Chips from a band saw fall into the lower wheel chamber, and the operator empties them every day. He needs a loose tray that stands on the chamber's floor and lifts out through the front by hand. The floor is 80 mm deep, between a front sill and the wall behind. The sill stands 66 mm above the floor, and the opening over it is 540 mm wide. Measured from the opening's right end, chips drop beside the cutting run at 110 mm and are brushed off the wheel at about 465 mm. The wheel's lowest point is 257 mm above the floor. Chips are sharp and wet with a little coolant. Plan for 400 trays a year.

Both places where chips come down should lie over one tray, so it's 480 mm long and stands in the middle of the opening. It then reaches from 30 to 510 mm, 45 mm past the brushing point.

That leaves 30 mm at each end, enough for fingers to take hold of the end walls, so it needs no handles. Across, it measures 72 mm in the 80 mm space and goes in without aiming.

The walls are 60 mm high. The rim stays 6 mm below the sill, which keeps the tray in place without any fastening, and the tray holds about 70 x 478 x 59 mm = 2 litres.

I take 1 mm DC01, laser cut and bent up on four sides. The corners stay open by a gap of 2 mm: this saves welding, but the finest chips slip through and have to be swept off the chamber's floor. The little coolant that seeps out lands there too. Powder coating protects the steel from it.

The part in OpenSCAD (millimetres):

```openscad
// Chip tray. The origin is the middle of its underside: x runs from the sill to the wall behind,
// y along the opening, whose right end lies at y = -270.

$fn = 96;

TRAY_T = 1;
eps = 0.01;

half_x = 36;
half_y = 240;
high = 60;
t = TRAY_T;

// A rectangle from bottom to top with its two lower corners rounded.
module trough(half, bottom, top, radius) {
    hull() {
        for (side = [-1, 1])
            translate([side * (half - radius), bottom + radius])
                circle(r = radius);
        translate([-half, bottom + radius])
            square([2 * half, top - bottom - radius]);
    }
}

// Sheet of thickness t folded up at both sides, bent with an inside radius of t.
module folded(half, length) {
    linear_extrude(height = length, center = true)
        difference() {
            trough(half, 0, high, 2 * t);
            trough(half - t, t, high + eps, t);
        }
}

union() {
    rotate([90, 0, 0])
        folded(half_x, 2 * (half_y - 2.5 * t));
    rotate([90, 0, 90])
        folded(half_y, 2 * (half_x - 2.5 * t));
}
```
